This is the upper half of a cable grip inside a drone's hub. It presses four 6 mm battery leads, lying side by side at 8 mm pitch, into a lower half whose top face is 46 × 12 mm. That face lies level with the lead axes and has half-round grooves of 5.5 mm diameter. Two M3 screws come up through it, 19 mm either side of the middle of the row, and stand about 12 mm above the face. A 50 N hand pull on the leads must not drag them through. Sixty a year are needed, for a dusty, dry place beside live terminals.

Live terminals nearby call for an insulating part, and PA12 can be printed in small lots with the grooves already in it.

The cap is a bar of 46 × 12 mm that matches the face below. Four half-round grooves of 5.5 mm diameter complete the circles, so each lead loses 0.5 mm of its diameter when the faces touch. The squeeze is therefore set by the part and not by the fitter's hand. Whether it holds 50 N on this lead's insulation needs a pull test.

The bar is 7 mm thick, with 4.25 mm left above each groove to resist bending between the screws. Plain 3.4 mm holes pass the screws. The flat top takes M3 lock nuts, and the screws are long enough to fill them.

The model, in FreeCAD:

```python
"""Lead cap. The part of the lead grip above the lead axes, in the frame of the whole grip, which stands on z = 0: its grooved face lies at z = 31."""

import FreeCAD as App
import Part
from FreeCAD import Vector

M3_CLEAR = 3.4
LEAD_SQUEEZED = 5.5
LEAD_PITCH = 8
LEAD_Z = 31
LEAD_GRIP = (46, 12, 38)
GRIP_SCREW_X = 19

length, width, top = LEAD_GRIP
cap = Part.makeBox(length, width, top - LEAD_Z, Vector(-length / 2, -width / 2, LEAD_Z))

grooves = [
    Part.makeCylinder(
        LEAD_SQUEEZED / 2,
        width + 2,
        Vector((i - 1.5) * LEAD_PITCH, -width / 2 - 1, LEAD_Z),
        Vector(0, 1, 0),
    )
    for i in range(4)
]
holes = [
    Part.makeCylinder(M3_CLEAR / 2, top - LEAD_Z + 2, Vector(x, 0, LEAD_Z - 1))
    for x in (-GRIP_SCREW_X, GRIP_SCREW_X)
]

result = cap.cut(grooves + holes).removeSplitter()
Part.show(result)
```
